Needed: a fixed cross axle for the two front wheels of a steered vehicle, 200 a year.

Datum is the middle of the axle, on the steering pin's centreline.

- The steering pin is 50 mm across and has a 25 mm reamed cross hole. A set screw from below bears on the axle's middle.
- The wheels are 50 mm wide, centred 75 mm to each side. Each runs on two ball bearings of 20 mm bore, flush with its faces, with a spacer between their inner rings.
- The inner rings must be clamped endways, so that only the bearings turn.
- A wheel must come off outward with a hex key.
- Worst load: 2.8 kN on one wheel, when braking on an uneven floor.
- Wet floors are possible.

With 2.8 kN at the middle of one wheel, the axle bends most where it leaves the steering pin, 50 mm inboard. That is 140 N m on 25 mm, or 91 MPa. At the step to 20 mm the lever is 25 mm and the stress 89 MPa, so the two sections are evenly used. C45 carries this with a good margin for knocks.

I start from 25 mm bright bar. The middle 100 mm already fits the cross hole, so only the ends are turned, to 19.98 mm for the bearings. The steps at 50 mm each side are the shoulders that the inner rings are clamped against.

Each end stops 99.5 mm out, half a millimetre short of the bearing's face. A washer on an M8 screw therefore presses on the ring and not on the axle. The threads are 16 mm deep. Zinc plating, masked at the seats, keeps rust off.

The model, in build123d:

```python
"""Front axle."""

from functools import cache
from build123d import *

X, Y, Z = Vector(1, 0, 0), Vector(0, 1, 0), Vector(0, 0, 1)
SIDES = (-1, 1)  # left, right
PITCH = {3: 0.5, 4: 0.7, 5: 0.8, 6: 1, 8: 1.25, 10: 1.5, 12: 1.75, 16: 2}  # ISO 261
FRONT_W = 50
FRONT_Y = 75
FRONT_AXLE_D = 25


def put(point, way=Z):
    """Places a piece at a point with its z along a way."""
    way = Vector(way).normalized()
    return Plane(point, x_dir=Y if abs(way.X) > 0.9 else X, z_dir=way).location


def both_sides(points):
    """Half an outline and its image across the first axis."""
    return [*points, *[(p[0], -p[1], *p[2:]) for p in reversed(points)]]


def outline(corners, plane=Plane.XY, soften=fillet):
    """A polygon; a third number rounds that corner."""
    if sum(a[0] * b[1] - a[1] * b[0] for a, b in zip(corners, [*corners[1:], corners[0]])) < 0:
        corners = corners[::-1]
    with BuildSketch(plane) as sketch:
        Polygon(*[c[:2] for c in corners], align=None)
        for u, v, size in (c for c in corners if len(c) == 3):
            soften(sketch.vertices().sort_by_distance((u, v, 0))[0], size)
    return sketch.sketch


def turned(profile, soften=chamfer):
    """Half section about z from diameters and heights; a third number chamfers that corner."""
    return outline([(p[0] / 2, *p[1:]) for p in profile], Plane.XZ, soften)


def rounds(d, points, way, length, mode=Mode.ADD):
    with Locations(*[put(p, way) for p in points]):
        Cylinder(d / 2, length, align=(Align.CENTER, Align.CENTER, Align.MIN), mode=mode)


def holes(d, points, way, depth):
    rounds(d, points, way, depth, Mode.SUBTRACT)


def blind_threads(d, points, way, depth):
    holes(d, points, way, depth)
    holes(round(d - PITCH[d] + 0.01, 1), points, way, depth + 3 * PITCH[d])


@cache
def make_front_axle():
    inner, end = FRONT_Y - FRONT_W / 2, FRONT_Y + FRONT_W / 2 - 0.5
    with BuildPart() as part:
        revolve(turned(both_sides([(FRONT_AXLE_D - 0.04, inner, 0.5), (19.98, inner), (19.98, end, 0.5), (0, end)])), Axis.Z)
        for side in SIDES:
            blind_threads(8, [(0, 0, side * end)], -side * Z, 16)
    return part.part


result = make_front_axle()
```
